Keep foam dust out of a valve box on a moving robot arm: a seal is needed between its rim and its flat lid.

- The rim is the bare edge of 1.5 mm sheet. Its outside has corners at (0, 0), (295, 0), (295, 135), (237, 210) and (0, 210). The walls stop up to 4 short of these corners, and silicone sealant fills the slits, flush with the rim.
- The lid overhangs the rim by 3 all round, with corners of radius 4.
- Posts hold the lid exactly 2 above the rim.
- Those posts are hexagons, 7 across flats, centred 12 inside the box's outline. The lid's screws go into them.
- The lid is a thin plastic sheet, and mustn't be bent by the seal.
- It is opened now and then for service, and the seal should be used again.
- 200 a year.

With a fixed gap of 2 mm, a soft sheet of 3 mm is pressed by a third. Closed-cell foam does that with little force, so the lid stays flat, and it springs back after opening. A solid rubber sheet would push much harder for the same squeeze. The sheet-metal edge, with the sealant at its corners, sinks into the foam and makes a narrow, continuous line of contact.

The frame is 9 mm wide: 3 outside the rim, flush with the lid's edge, and 6 inside. That leaves room for the gasket to lie a little off without losing the rim.

It stops short of the posts, whose nearest corners are about 8 inside the outline. So no screw passes through the gasket, and it needs no holes that could leak or tear. It is laser cut in one piece, without joints at the corners; the inner corners have a 2 mm radius.

The model, in CadQuery:

```python
"""Box lid gasket. The rim's corner (0, 0) lies at (-42, 165) here, and z = 0 is the face on the rim."""

import cadquery as cq

BOX_OUTLINE = [(-42, 165), (253, 165), (253, 300), (195, 375), (-42, 375)]
THICKNESS = 3  # the walls' edges press a third into it


def plate(by, radius):
    """The box outline moved out by a distance, with rounded corners, from z = 0 up."""
    return (
        cq.Workplane("XY")
        .polyline(BOX_OUTLINE)
        .close()
        .offset2D(by, "intersection")
        .extrude(THICKNESS)
        .edges("|Z")
        .fillet(radius)
    )


window = plate(-6, 2)
result = plate(3, 4).cut(window)
```
